Design the wheel that drives one rotor of a toy quadcopter. Heights are in mm from the underside of its hub.

1. It meshes with a nylon pinion: 12 teeth, module 0.3, 20°, profile shift +0.3, face from 0.4 to 3.6. The axes are 12.9 apart, and may be 0.1 off either way.
2. It is pressed on a 2.0 steel shaft, whose 3.0 head bears on the hub from below.
3. The hub's top runs against a thrust washer, 5 across with a 2.2 bore, whose lower face is at 3.7. Leave 0.1 there.
4. The bearing carrier begins at 4.0, and the housing's floor is at −1.1.
5. A blocked rotor puts 3.3 mN m on the pinion. Normal speed is up to 5,200 rpm, without grease.
6. It flies, so every gram counts. 400,000 a year.

The distance between the axes settles the teeth: 2 × 12.9 / 0.3 = 86, less 12, gives 74. A profile shift of −0.3 answers the pinion's +0.3, and teeth thinned by 0.06 mm, with 0.03 mm more off the pinion's, keep the mesh free when the axes stand too close.

I mould it in acetal, which runs dry against nylon. A blocked rotor loads a tooth with 3.3 mN m / 1.8 mm = 1.8 N. On a tooth 0.72 mm high, 0.6 mm thick at its root and 1.8 mm wide, that bends to about 12 MPa, which acetal bears easily.

The face is 1.8 mm wide and lies within the pinion's, so small errors in height don't matter. Inside the rim the web is only 0.9 mm thick, with six 5 mm holes to save weight.

The hub is 3.6 mm long, twice the face, to grip the shaft and keep the wheel square. Its bore is 1.95 mm, with bevelled ends.

The model, in CadQuery:

```python
"""Main gear. Heights are counted from the floor that the quadcopter stands on; the underside of the hub is at 64.8."""

import math
import cadquery as cq

MODULE = 0.3
WHEEL_TEETH = 74
SHIFT = 0.3
DEDENDUM = 1.4
WHEEL_THINNING = 0.06
WHEEL_LOW, WHEEL_FACE, WHEEL_WEB, WHEEL_RIM_R, WHEEL_HOLE_D, WHEEL_HOLE_R = 65.6, 1.8, 0.9, 9.8, 5, 6.2
WHEEL_HUB_D, WHEEL_HUB_LOW, WHEEL_HUB_TOP = 4.4, 64.8, 68.4
SHAFT_D = 2
PRESS = 0.05  # on the diameter, of a steel part in a plastic one


def tan(degrees):
    return math.tan(math.radians(degrees))


def polar(radius, degrees):
    return radius * math.cos(math.radians(degrees)), radius * math.sin(math.radians(degrees))


def pin(diameter, low, top):
    return cq.Workplane("XY", origin=(0, 0, low)).circle(diameter / 2).extrude(top - low)


def gear_outline(teeth, shift, thinning, low):
    """Involute spur teeth of 20 degrees, the first on +x."""
    pitch = MODULE * teeth / 2
    base, root, tip = pitch * math.cos(math.radians(20)), pitch - MODULE * (DEDENDUM - shift), pitch + MODULE * (1 + shift)

    def involute(r):
        a = math.acos(min(base / r, 1))
        return math.degrees(math.tan(a) - a)

    def half(r):
        thickness = MODULE * (math.pi / 2 + 2 * shift * tan(20)) - thinning
        return math.degrees(thickness / (2 * pitch)) + involute(pitch) - involute(r)

    radii = [root, (max(root, base) + tip) / 2, tip]
    outline = cq.Workplane("XY", origin=(0, 0, low)).moveTo(*polar(root, -half(root)))
    for k in range(teeth):
        middle = k * 360 / teeth
        rising = [polar(r, middle - half(r)) for r in radii]
        falling = [polar(r, middle + half(r)) for r in reversed(radii)]
        if k > 0:
            outline = outline.lineTo(*rising[0])
        outline = outline.threePointArc(*rising[1:]).lineTo(*falling[0]).threePointArc(*falling[1:])
    return outline.close()


def led_in_bore(diameter, low, top, lead=0.2):
    r = diameter / 2
    return (
        cq.Workplane("XZ")
        .polyline([(0, low), (r + lead, low), (r, low + lead), (r, top - lead), (r + lead, top), (0, top)])
        .close()
        .revolve(360, (0, 0, 0), (0, 1, 0))
    )


gear = gear_outline(WHEEL_TEETH, -SHIFT, WHEEL_THINNING, WHEEL_LOW).extrude(WHEEL_FACE)
recess = (WHEEL_FACE - WHEEL_WEB) / 2
for z in (WHEEL_LOW, WHEEL_LOW + WHEEL_FACE - recess):
    gear = gear.cut(pin(2 * WHEEL_RIM_R, z, z + recess))
gear = gear.union(pin(WHEEL_HUB_D, WHEEL_HUB_LOW, WHEEL_HUB_TOP))

holes = (
    cq.Workplane("XY", origin=(0, 0, WHEEL_LOW))
    .polarArray(WHEEL_HOLE_R, 0, 360, 6)
    .circle(WHEEL_HOLE_D / 2)
    .extrude(WHEEL_FACE)
)
gear = gear.cut(holes).cut(led_in_bore(SHAFT_D - PRESS, WHEEL_HUB_LOW, WHEEL_HUB_TOP))

result = gear
```
